- Locks a removable battery to its frame rail; one per pack, 20,000 a year.
- Datum: rail's underside, heights upward on the bolt's axis.
- Rail: aluminium web from 3 to 6 mm, hole 8.6 mm.
- Guide in the pack's plastic floor: from 10.3 to 22.3 mm, bore widening from 8.24 to 8.48 mm. Above it a half sleeve, its bore widening from 12.2 to 12.5 mm.
- Driven by a 5 mm pin that reaches to 3 mm from the bolt's axis. The pin's centre moves between 28 mm (locked) and 34 mm, and 3 mm to one side on the way.
- Drawn, the bolt must clear the rail's front wall, which is 7 mm high.
- Loads: 500 N sideways at the web; 600 N along the axis if the key is forced.
- Road spray below the floor, electronics above it: the guide must stay tight.

Spray and a 500 N side load point to stainless steel. Type 303 turns freely, and every feature is round, so the bolt is finished in one chucking and works at any angle.

The shank is 8 mm, which leaves 0.3 mm of play each way in the web. Locked, the tip stands at 1.5 mm, so the full diameter fills the web despite the 1 mm lead chamfer. Drawn, it clears the rail's front wall by 0.5 mm.

A 12 mm head carries the pin's groove, 5.2 mm wide between 2.5 mm collars, down to a 5 mm neck. Overall length is 31.6 mm.

An O-ring groove 12 mm from the tip stays inside the guide over the whole travel, and squeezes a 1.5 mm cord by about a fifth. At its 6 mm core the 500 N gives about 110 MPa.

The part in build123d (millimetres):

```python
"""Lock bolt. z runs upward from its tip, which stands 1.5 above the rail's underside when locked."""

from build123d import *

BOLT_RING = (6, 1.5)
BOLT_RING_AT = 12
LOCK_Z = 31
THROW = 3
BOLT_D = 8
BOLT_TIP = 1.5
BOLT_HEAD = 12
BOLT_NECK = 5
COLLAR = 2.5
GROOVE = 5.2
BOLT_LEAD = 1
GROOVE_AT = LOCK_Z - THROW - BOLT_TIP - GROOVE / 2
BOLT_L = GROOVE_AT + GROOVE + COLLAR

with BuildPart() as bolt:
    with BuildSketch(Plane.XZ):
        Rectangle(BOLT_D / 2, BOLT_L, align=Align.MIN)
        with Locations((0, GROOVE_AT - COLLAR)):
            Rectangle(BOLT_HEAD / 2, GROOVE + 2 * COLLAR, align=Align.MIN)
        with Locations((BOLT_NECK / 2, GROOVE_AT)):
            Rectangle(BOLT_HEAD, GROOVE, align=Align.MIN, mode=Mode.SUBTRACT)
        with Locations((BOLT_RING[0] / 2, BOLT_RING_AT)):
            Rectangle(BOLT_D, 2, align=(Align.MIN, Align.CENTER), mode=Mode.SUBTRACT)
    revolve()
    chamfer(bolt.faces().sort_by(Axis.Z)[0].edges(), BOLT_LEAD)

result = bolt.part
```
